A steel connector panel closes the back of a robot's cast base, and the joint needs a seal to IP54. The panel is flat, 280 wide and 204 high, 4 mm thick, with 4 mm corners. Measured from the middle of its width and from 1 mm below its lower edge, its M5 screws are at x 0 and ±131, y 8 and 197, plus two at x ±131, y 102.5. The base behind it is milled flat, with an opening 244 × 173 (corners 14) centred at (0, 102.5). Connectors and their wires fill that opening, so keep it free.

There may be grease on the fitter's hands and dust in the air. The panel comes off for service, and 600 are wanted a year.

Between the panel's edge and the base's opening there is a land 15 to 18 mm wide, and the seal can use all of it. I follow both outlines, which leaves at least 3 mm of rubber on each side of every screw hole. The holes are 8 mm, for a steel spacer round each screw, and so the screws hold the sheet in place.

The sheet is closed-cell NBR sponge 3 mm thick, which stands grease. Solid NBR 1 mm thick, with 5.5 mm holes, would stand it too. To take up what unevenness the two flat faces have left, it should be squeezed by a fifth, to 0.8, and the eight screws can't do that. Solid rubber keeps its volume and must bulge at its edges, but the pressed face, 14,900 mm², is 7.8 times the area of all the edges. Where the faces grip it, that makes such a sheet about 1 + 2 × 0.55 × 7.8² = 68 times as stiff as the rubber's own 5 MPa, or 340 MPa. Eight M5 screws at 7 kN press it with 56 kN, or 3.8 MPa, and so squeeze it by about 1%. Midway between screws 131 mm apart the panel hardly presses at all, and dust and splashes can pass: with such a sheet, the joint can't be counted on for IP54.

The spacers are 8 mm outside, 5.3 mm inside and 2 mm long. The screws draw the panel down on them, which squeezes the sponge by a third. That takes about 0.1 MPa, or 1.5 kN in all. Midway between screws this pressure bows the 4 mm steel panel by at most 5 × 0.1 × 131⁴ / (384 × 210,000 × 4³ / 12) = 0.34 mm. Of the 1 mm squeeze 0.66 is left there, over a fifth of the sheet, so the sponge presses all the way round and shuts out dust and splashes, as IP54 needs.

The screws are tightened to 3 N m. That gives about 3 kN each, or 106 MPa on a spacer's 28 mm²; the full 7 kN would bring 248 MPa, at which mild steel yields. I ask the panel's designer for the eight spacers, and to set the panel 2 mm off the base. M5 × 12 screws then still reach 6 mm into the base.

At 600 a year a knife plotter cuts the sponge from sheet without a die. A laser won't do, as such sponge often holds PVC, which gives off hydrogen chloride when it burns. It is not glued, so it comes away with the panel.

The part in FreeCAD (millimetres):

```python
"""Panel gasket."""

import FreeCAD as App
import Part
from FreeCAD import Vector

GASKET_T = 3  # closed-cell NBR sponge, free; spacers 2 long at the screws let it be squeezed by a third
SPACER_D = 8


def grid(us, vs):
    return [(u, v) for u in us for v in vs]


PANEL_W = 280
PANEL_H = 205
WINDOW_W, WINDOW_H = 244, 173
PANEL_SCREWS = [s for s in grid((-131, 0, 131), (8, PANEL_H / 2, PANEL_H - 8)) if s != (0, PANEL_H / 2)]


def rounded_box(u0, u1, v0, v1, radius):
    """A box of the gasket's thickness with its upright edges rounded."""
    box = Part.makeBox(u1 - u0, v1 - v0, GASKET_T, Vector(u0, v0, 0))
    upright = [e for e in box.Edges if abs(e.Vertexes[0].Z - e.Vertexes[1].Z) > GASKET_T / 2]
    return box.makeFillet(radius, upright)


gasket = rounded_box(-PANEL_W / 2, PANEL_W / 2, 1, PANEL_H, 4)
holes = [Part.makeCylinder(SPACER_D / 2, GASKET_T, Vector(x, y, 0)) for x, y in PANEL_SCREWS]
window = rounded_box(-WINDOW_W / 2, WINDOW_W / 2, (PANEL_H - WINDOW_H) / 2, (PANEL_H + WINDOW_H) / 2, 14)

result = gasket.cut([*holes, window])
Part.show(result)
```
